Two of a robot's motors need a rear cover that protects the position sensor, holds the cable socket and offers an earth point; that makes 400 covers a year.

Measure from the motor's rear face and axis; seen from behind with +y up, +x points left. The motor is 60 mm square with notched corners, and has a centring spigot of 46 mm, 1.5 mm high, and M3 threads at (26, 16) and (−26, −16). The sensor is 44 mm across and stands 13.2 mm high. The socket looks out along +y, its opening centred 7.5 mm behind the face. Its body is 21.6 mm wide, stands from the face to 11.3 mm behind it and goes 4 mm in; its flange is 36 mm wide and seats at y = 32, with M2.5 screws 14.5 mm to each side. It is wired to the motor before the cover goes on. The user's earth lead ends in an M3 eye. The socket also takes the pull of plugging and unplugging. Dry indoor air.

An earth point and small threads that take plug forces both ask for metal. I mill the cover from 6061 and finish it black. Paint and anodising both insulate, so three places are masked and stay bare metal: the lug's face under the earth eye, the lug's thread, and the rim that seats on the motor's bare aluminium. The bore and the two M2.5 threads are masked too: paint some 0.05 mm thick would take 0.1 mm off the bore's diameter, which then no longer goes over the spigot, and would jam the small screws.

A 46 mm bore, 14 mm deep, centres on the motor's spigot and clears the sensor by 0.8 mm. The roof is a low dome 53 mm across, 1.7 mm thick under a shallow round recess for a label. The outside follows the motor's notched square. Two M3 screws hold the cover, their heads seated at the 14 mm level beside the dome.

On +y a pad 36 mm wide runs out to y = 32 for the socket's flange, with M2.5 threads 5.5 mm deep. The window is 22 mm wide and open to the rim. With a closed window the socket's wires would have to be threaded through from inside; this way the cover slides on and off over it.

The earth screw gets an 8 mm thick lug beside the pad, part of the same piece, with an M3 thread.

The part in FreeCAD (millimetres):

```python
"""Socket cover. Its window is open to the rim, so that the cover goes on and off over the wired socket."""

import math

import FreeCAD as App
import Part
from FreeCAD import Vector

PITCH = {2: 0.4, 2.5: 0.45, 3: 0.5, 4: 0.7, 5: 0.8, 6: 1, 8: 1.25}
CLEARANCE = {2: 2.4, 2.5: 2.9, 3: 3.4, 4: 4.5, 5: 5.5, 6: 6.6, 8: 9}
LEAD = 0.5
FRAME = 60
FRAME_NOTCH = 20.5
REGISTER = (46, 1.5)
PINWHEEL = [(26, 16), (-26, -16), (-16, 26), (16, -26)]
COVER_HEIGHT, COVER_DOME, COVER_LABEL = 14, (53, 2), 49
SOCKET_PAD, SOCKET_WINDOW, SOCKET_Z, SOCKET_SCREWS = (36, 32), (22, 8), -7.5, 14.5
EARTH_LUG, EARTH_HOLE, EARTH_TOP = [(17, 29), (26, 29, 1.5), (26, 36, 1.5), (20.5, 36, 1.5), (19, 32), (17, 32)], (22.5, 32.5), -8


def tap(point, direction, size, depth):
    """A blind thread; its core is drilled two pitches further."""
    thread = Part.makeCylinder(size / 2, depth, point, direction)
    core = Part.makeCylinder((size - PITCH[size]) / 2, depth + 2 * PITCH[size], point, direction)
    return thread.fuse(core)


def outline(corners, z):
    """A face through corners; a third figure rounds that corner."""
    points = [Vector(c[0], c[1], z) for c in corners]
    ends, arcs = [], []
    for i, (point, corner) in enumerate(zip(points, corners)):
        if len(corner) < 3:
            ends.append((point, point))
            arcs.append(None)
            continue
        r = corner[2]
        before = (points[i - 1] - point).normalize()
        after = (points[(i + 1) % len(points)] - point).normalize()
        half = before.getAngle(after) / 2
        start = point + before * (r / math.tan(half))
        end = point + after * (r / math.tan(half))
        middle = point + (before + after).normalize() * (r / math.sin(half) - r)
        ends.append((start, end))
        arcs.append(Part.Arc(start, middle, end).toShape())
    edges = []
    for i, arc in enumerate(arcs):
        edges.append(Part.LineSegment(ends[i - 1][1], ends[i][0]).toShape())
        if arc:
            edges.append(arc)
    return Part.Face(Part.Wire(edges))


def prism(corners, top):
    """A prism from the rim at z = 0 down to top."""
    return outline(corners, top).extrude(Vector(0, 0, -top))


def quarters(corners):
    """A corner's points, repeated round the four corners."""
    return [(x * c - y * s, x * s + y * c, *r) for c, s in ((1, 0), (0, 1), (-1, 0), (0, -1)) for x, y, *r in corners]


FRAME_OUTLINE = quarters([(FRAME / 2, FRAME_NOTCH, 2), (FRAME_NOTCH, FRAME_NOTCH, 5.2), (FRAME_NOTCH, FRAME / 2, 2)])


def large_cover(pad, screws):
    """An encoder cover, from its rim toward -z, with a pad on +y."""
    d, rise = COVER_DOME
    top = -COVER_HEIGHT - rise
    frame = prism(FRAME_OUTLINE, -COVER_HEIGHT)
    pad_block = prism([(-pad[0] / 2, 0), (pad[0] / 2, 0), (pad[0] / 2, pad[1], 1.5), (-pad[0] / 2, pad[1], 1.5)], -COVER_HEIGHT)
    dome = Part.makeCylinder(d / 2, rise - 1, Vector(0, 0, top + 1))
    dome_edge = Part.makeCone(d / 2 - 1, d / 2, 1, Vector(0, 0, top))
    cover = frame.multiFuse([pad_block, dome, dome_edge]).removeSplitter()

    # The label's recess
    cover = cover.cut(Part.makeCylinder(COVER_LABEL / 2, 0.3, Vector(0, 0, top)))

    # A bore with a lead-in at its mouth
    r = REGISTER[0] / 2
    cover = cover.cut(Part.makeCylinder(r, COVER_HEIGHT, Vector(0, 0, -COVER_HEIGHT)))
    cover = cover.cut(Part.makeCone(r, r + LEAD, LEAD, Vector(0, 0, -LEAD)))

    for x, y in screws:
        cover = cover.cut(Part.makeCylinder(CLEARANCE[3] / 2, COVER_HEIGHT, Vector(x, y, -COVER_HEIGHT)))
    return cover


width, height = SOCKET_WINDOW
cover = large_cover(SOCKET_PAD, PINWHEEL[:2])
cover = cover.fuse(prism(EARTH_LUG, EARTH_TOP)).removeSplitter()
cover = cover.cut(Part.makeCylinder(3 / 2, -EARTH_TOP, Vector(*EARTH_HOLE, EARTH_TOP)))

window_top = SOCKET_Z - height / 2
cover = cover.cut(Part.makeBox(width, SOCKET_PAD[1], -window_top, Vector(-width / 2, 0, window_top)))

for x in (-SOCKET_SCREWS, SOCKET_SCREWS):
    cover = cover.cut(tap(Vector(x, SOCKET_PAD[1], SOCKET_Z), Vector(0, -1, 0), 2.5, 5.5))

result = cover.removeSplitter()
Part.show(result)
```
